- Two of these carry the electronics shelf inside a robot's sheet-metal battery box, one on each end wall.
- Datum: the wall's inner face, at the height of the shelf's underside, midway between the doors.
- The shelf is 176 mm wide at its ends and slides in level through a side door. M5 screws come down through it 34 mm from the wall, 72 mm each side of the middle. Nobody can reach under it with a spanner.
- The shelf's stiffening lips hang down from 55 mm off the wall onward.
- The aluminium wall is flat for 59 mm below the shelf, then has a weld seam.
- Load: 3 kg of shelf and units, with shocks of 5 g; half on each bracket.
- Dry inside, some condensation.
- 100 a year.

A plain angle does it. One flange lies against the wall and is welded there in stitches; the other points inward as a flat ledge, so the shelf can slide over it.

The ledge reaches 44 mm, which takes the screws at 34 mm and stays 11 mm short of the shelf's lips. It is 176 mm long, as wide as the shelf. The wall flange is 28 mm high, well above the seam.

Since no spanner gets underneath, the ledge has two 6.4 mm holes for self-clinching M5 nuts, pressed in from below.

Each bracket takes 75 N in a shock. At 34 mm from the wall that is 2.55 N m on 176 × 2 mm, or 22 MPa, so 2 mm sheet is ample. I use 5052-H32, which folds and welds to the box wall; the bracket is laser-cut, folded, and coated together with the box.

The part in CadQuery (millimetres):

```python
"""Shelf bracket."""

import cadquery as cq

SHEET, BEND_R = 2, 2  # thickness and inside bend radius
CLINCH_HOLE = {3: 4.2, 4: 5.4, 5: 6.4}  # for self-clinching standoffs and nuts
BOX_X = 255
SHELF_TAB_Y = 88
SHELF_SCREWS = [(x, y) for x in (-221, 221) for y in (-72, 72)]
BRACKET_W, BRACKET_H = 44, 28

bend = BEND_R + SHEET  # outside bend radius

result = (
    cq.Workplane("XZ")
    .moveTo(-BRACKET_W, 0)
    .lineTo(-bend, 0)
    .tangentArcPoint((0, -bend), relative=False)
    .lineTo(0, -BRACKET_H)
    .lineTo(-SHEET, -BRACKET_H)
    .lineTo(-SHEET, -bend)
    .tangentArcPoint((-bend, -SHEET), relative=False)
    .lineTo(-BRACKET_W, -SHEET)
    .close()
    .extrude(SHELF_TAB_Y, both=True)
    .copyWorkplane(cq.Workplane("XY"))
    .pushPoints([(x - BOX_X, y) for x, y in SHELF_SCREWS if x > 0])
    .hole(CLINCH_HOLE[5])
)
```
